- The fixed front catch of a clipless pedal. A shoe cleat's nose slides under it and is held down, centred, and stopped from going forward.
- Datum: cleat centre on the spindle's axis; heights are above the axis.
- Body: two flat seats at 9.5 mm, each with an M4 thread, 17 mm to either side and 11 mm forward.
- Screws: M4, with a 90° countersunk head 6.8 mm across, smaller than the standard one, and a rim 0.3 mm high.
- Cleat: its nose ends 16.1 mm forward when seated. From there a tab 8 mm wide stands out 2 mm more, with its top at 16.0 mm.
- The shoe's tread, 7 mm high, stands on this piece where it covers the seats. The sole must not touch it elsewhere.
- Loads: 400 N upward at the tab, and the rider's weight through the tread.
- Steel cleat rubbing, mud that must fall out, water.
- Needed: 120,000 a year, two per pedal.

A steel cleat scrapes this piece at every entry, so it is hardened steel: C45 sheet, 2.2 mm thick. At 120,000 a year it is pressed, not machined.

The shape is an arch between two flat feet. Its underside is level at 16.0 mm and its top at 18.2 mm. The tread stands on the feet at 9.5 + 2.2 = 11.7 mm, which puts the sole at 18.7 mm and clears the arch by 0.5 mm. Using one thickness throughout keeps that gap whatever the gauge.

A rounded notch in the lip takes the cleat's nose, centres it and stops it. Two lower guides, 12.6 mm apart, stand behind the lip and lead the 8 mm tab in. Below the arch the piece is open, so mud can drop out.

The feet are countersunk to 7.4 mm, which keeps the screws flush under the tread. The bends are tight, so the blank is formed, annealed and struck again, then hardened and electrocoated.

The model, in CadQuery:

```python
"""Hook."""

from math import dist, radians, tan
import cadquery as cq

SEAT_Z = 9.5
SCREW_X, SCREW_Y = 17, 11
HOOK_T, ARCH_Z, ARCH_X, ARCH_LEAN, ARCH_CURVE, GUIDE_Z = 2.2, 18.2, 11.9, 15, 19, 16.3
LEG_Y, LANCE_Y, LIP_Y, CURVE_Y = 8.8, 13.9, 14.1, 16.5
FOOT_Z = SEAT_Z + HOOK_T
FEET = [(x, SCREW_Y) for x in (-SCREW_X, SCREW_X)]
HOOK = [(0, 17.8, 5), (4.2, LIP_Y, 0), (6.3, LIP_Y, 0), (6.3, 12.5, 1), (10, 10.3, 0), (12, LEG_Y, 0), (11.2, LEG_Y, 0),
        (11.2, 4.2, 1.2), (16.5, 2.8, 2.5), (27.5, 13.8, 5.5), (12.5, 18, 3), (4.5, 23.1, 8)]
SCREW_HOLE = 4.5
HEAD_D, HEAD_RIM = 6.8, 0.3
SINK_D = HEAD_D + 2 * HEAD_RIM


def rounded(corners):
    """The wire of an outline."""
    face = cq.Face.makeFromWires(cq.Wire.makePolygon([cq.Vector(x, y, 0) for x, y, _ in corners], close=True))
    for x, y, r in corners:
        if r:
            corner = min(face.Vertices(), key=lambda v: dist(v.toTuple(), (x, y, 0)))
            face = face.fillet2D(r, [corner])
    return face.outerWire()


def both_sides(corners):
    """A whole outline from its right half."""
    return corners + [(-x, y, r) for x, y, r in reversed(corners) if x]


def hook_form(inset=0.0):
    """The solid that the hook's outer face lies on; inset by the thickness, its inner face."""
    form = cq.Workplane("XY").box(60, LEG_Y, FOOT_Z - inset, centered=(True, False, False))
    for start, end, top in ((LEG_Y, LANCE_Y, GUIDE_Z), (LANCE_Y, CURVE_Y, ARCH_Z)):  # lanced guides, then the arch
        outline = rounded(both_sides([(30, 0, 0), (30, FOOT_Z, 0), (ARCH_X, FOOT_Z, HOOK_T / 2),
                                      (ARCH_X - (top - FOOT_Z) * tan(radians(ARCH_LEAN)), top, 1.5 * HOOK_T)]))
        if inset:
            outline = outline.offset2D(-inset)[0]
        section = cq.Sketch().face(outline)
        form = form.union(cq.Workplane("XZ", origin=(0, end, 0)).placeSketch(section).extrude(end - start))
    axis_z = ARCH_Z - ARCH_CURVE
    return form.union(
        cq.Workplane("XZ", origin=(0, CURVE_Y, 0))
        .placeSketch(section)
        .revolve(60, (0, axis_z, 0), (-1, axis_z, 0))
    )


result = (
    hook_form()
    .cut(hook_form(HOOK_T))
    .intersect(
        cq.Workplane("XY", origin=(0, 0, SEAT_Z - 1))
        .placeSketch(cq.Sketch().face(rounded(both_sides(HOOK))))
        .extrude(ARCH_Z)
    )
    .copyWorkplane(cq.Workplane("XY", origin=(0, 0, FOOT_Z)))
    .pushPoints(FEET)
    .cskHole(SCREW_HOLE, SINK_D, 90)
)
```
